A quadcopter carries a satellite module with a built-in compass, 18 x 18 x 8 mm and 7.5 g, stuck on with thin tape. Its seat fits on a brace of the frame, a bar 5.2 mm wide and 3.6 mm thick with 1 mm chamfers on top, which runs fore and aft. A 2 mm peg, 0.8 mm high, stands on the brace. The module's centre lies above that peg, 1.2 mm toward the middle of the craft. The compass mustn't tilt or shift in flight, at up to 4 g, yet the seat has to come off without tools. Twenty a year.

A compass that rocks gives a false heading, so the mount has to be pulled down hard on the brace and not merely hung round it. Two jaws, 18 mm long, snap over the bar from above. They end in 45° ramps set 0.2 mm into the bar's lower edges, and each presses with an estimated 5 N. That draws the tray flat onto the brace's top, far harder than the 0.3 N that the module pulls at 4 g.

Friction alone might let it creep along the bar, so a 2.4 mm hole drops over the peg. The tray is 16 x 18 mm and 0.9 mm thick, offset by 1.2 mm so that it lies under the module.

I print it in PETG standing on its rear end. The layers then follow the jaws' profile, and the jaws don't split when they spread.

CAD program (FreeCAD, mm):

```python
"""Satellite mount. Tray with two jaws that spring round the brace from above and pull it down onto the brace's top; origin in the brace's underside."""

import math
import FreeCAD as App
import Part
from FreeCAD import Vector

FIT = 0.2  # play between printed faces
CATCH_GRIP, CATCH_LAND = 0.2, 0.4  # a spring hook is drawn so far into the edge that it grips
MOTOR_XY = 35
BRACE_W = 5.2
BRACE_T = 3.6
CLIP_T = 0.9
CLIP_PLAY = 0.15
GPS_W = 18
GPS_X = -33.8
GPS_TRAY_W, GPS_TRAY_T = 16, 0.9
GPS_CATCH = (0.5, 30, 2)  # barb, lead-in and length; jaws and tray bend together, and press with about 5 N at 10 MPa
GPS_PEG_D = 2


def catch(barb, lead, length):
    """Corners of a spring hook, out and up from the edge that it grips: a 45 degree ramp that pulls the piece home, a land and a lead-in."""
    crest = CATCH_GRIP - barb
    land = crest - CATCH_LAND
    return [(-CATCH_GRIP / 2, CATCH_GRIP / 2), (-barb, crest), (-barb, land), ((length + land) * math.tan(math.radians(lead)) - barb, -length)]


half, top = BRACE_W / 2 + CLIP_PLAY, BRACE_T + GPS_TRAY_T
jaw = [(0, BRACE_T), (half, BRACE_T), (half, BRACE_T / 3), *[(BRACE_W / 2 + x, z) for x, z in catch(*GPS_CATCH)], (half + CLIP_T, -GPS_CATCH[2]), (half + CLIP_T, top), (0, top)]
profile = Part.makePolygon([Vector(x, -GPS_W / 2, z) for x, z in jaw + jaw[:1]])
right = Part.Face(profile).extrude(Vector(0, GPS_W, 0))
left = right.mirror(Vector(0, 0, 0), Vector(1, 0, 0))
tray = Part.makeBox(GPS_TRAY_W, GPS_W, GPS_TRAY_T, Vector(GPS_X + MOTOR_XY - GPS_TRAY_W / 2, -GPS_W / 2, BRACE_T))
mount = tray.fuse([right, left]).removeSplitter()
hole = Part.makeCylinder(GPS_PEG_D / 2 + FIT, GPS_TRAY_T + 2, Vector(0, 0, BRACE_T - 1))

result = mount.cut(hole)
Part.show(result)
```
